Two of these blades make one rotor that turns anticlockwise, seen from above, on a 172 g quadcopter; each aircraft has two such rotors, so 400,000 blades are needed a year. The datum is the flat top of the motor's bell, where each blade swings freely on a shoulder screw 5 mm from the rotor's axis, with a shank 2.4 mm across and 4.5 mm long under a 4.7 mm head, and the opposite blade's screw stands 10 mm away. A rotor lifts 0.42 N in a hover and about 0.7 N at most, at up to 8,000 rpm; the body comes within 67.7 mm of its axis, a folded arm lies 6.1 mm above the datum when the blades are stowed, and customers will fly it into furniture.

Lift at low power asks for a long blade, and furniture asks for a tough one. I use PA6, which bends where a brittle plastic would snap, and mould it.

The tip lies 58 mm from the pivot, so the rotor sweeps 63 mm and clears the body by more than 4 mm. The chord is widest, 15 mm, at 17 mm out. Pitch falls from 21° at 10 mm out to 16° at the tip. Thickness runs from 1.8 mm at the root to 0.6 mm, and both edges keep a 0.5 mm land so that the mould fills.

The boss is 5.2 mm across and 4.35 mm high, which leaves 0.15 mm of end play under the screw's head; its 2.55 mm bore turns freely. At 8,000 rpm about 0.7 g at 30 mm pulls with 15 N, some 3 MPa in the neck beside the boss. That pull also holds the blade straight.

The part in CadQuery (millimetres):

```python
"""Blade A."""

import math
import cadquery as cq

BLADE_BOSS = 5.2
BLADE_BOSS_H = 4.35
BLADE_FLOAT = 0.05
SHANK_D = 2.4
SHANK_L = 4.5
BLADE_EDGE, BLADE_BEVEL = 0.5, 0.1  # the lands at nose and trailing edge, and their lean
BLADE_FOIL = [(0, 0), (0.15, 0.34), (0.32, 0.65), (0.5, 0.89), (0.7, 1), (0.85, 0.88), (0.95, 0.54), (1, 0)]  # from the trailing edge: share of the chord, and of the swell
BLADE_ROWS = [  # out from the pivot, leading edge, trailing edge, height of the middle, pitch angle, thickness
    (1.7, 1.4, -1.4, 2.7, 14, 1.8), (5, 2.8, -3.6, 2.8, 20, 1.5), (10, 4.8, -7.2, 2.9, 21, 1.2), (17, 6.2, -8.8, 3, 19, 1.05), (25, 6.2, -8.6, 3.1, 19, 0.95),
    (34, 5.4, -7.8, 3.2, 19, 0.9), (43, 4.2, -6.9, 3.4, 18, 0.8), (51, 2.6, -6.1, 3.6, 17, 0.75), (56, 0.4, -5.4, 3.6, 16, 0.7), (58, -2, -4.6, 3.6, 16, 0.6)]
BLADE_CAMBER = 0.06  # of the chord


def tan(angle):
    return math.tan(math.radians(angle))


def blade_line(row, thick):
    """Points across a cambered aerofoil from trailing to leading edge, on its upper (1) or lower (-1) face."""
    r, lead, trail, z, pitch, deep = row
    if thick > 0:
        lead, trail = lead - BLADE_BEVEL, trail + BLADE_BEVEL
    chord = lead - trail
    middle = lambda t: z + chord * ((t - 0.5) * tan(pitch) + 4 * BLADE_CAMBER * t * (1 - t))
    return [cq.Vector(r, trail + chord * t, middle(t) + thick * (BLADE_EDGE + (deep - BLADE_EDGE) * swell) / 2) for t, swell in BLADE_FOIL]


def blade_section(row):
    low, high = blade_line(row, thick=-1), blade_line(row, thick=1)[::-1]
    shares = [t for t, _ in BLADE_FOIL]
    under = cq.Edge.makeSpline(low, parameters=shares)
    over = cq.Edge.makeSpline(high, parameters=[1 - t for t in shares[::-1]])
    return cq.Wire.assembleEdges([under, cq.Edge.makeLine(low[-1], high[0]), over, cq.Edge.makeLine(high[-1], low[0])])


def make_blade_a():
    """For a rotor that turns anticlockwise from above; z = 0 is the top of the bell."""
    blade = cq.Workplane(obj=cq.Solid.makeLoft([blade_section(row) for row in BLADE_ROWS]))
    boss = cq.Workplane("XY", origin=(0, 0, BLADE_FLOAT)).circle(BLADE_BOSS / 2).extrude(BLADE_BOSS_H)
    bore = cq.Workplane("XY").circle((SHANK_D + 0.15) / 2).extrude(SHANK_L)
    return blade.union(boss).cut(bore)


result = make_blade_a()
```
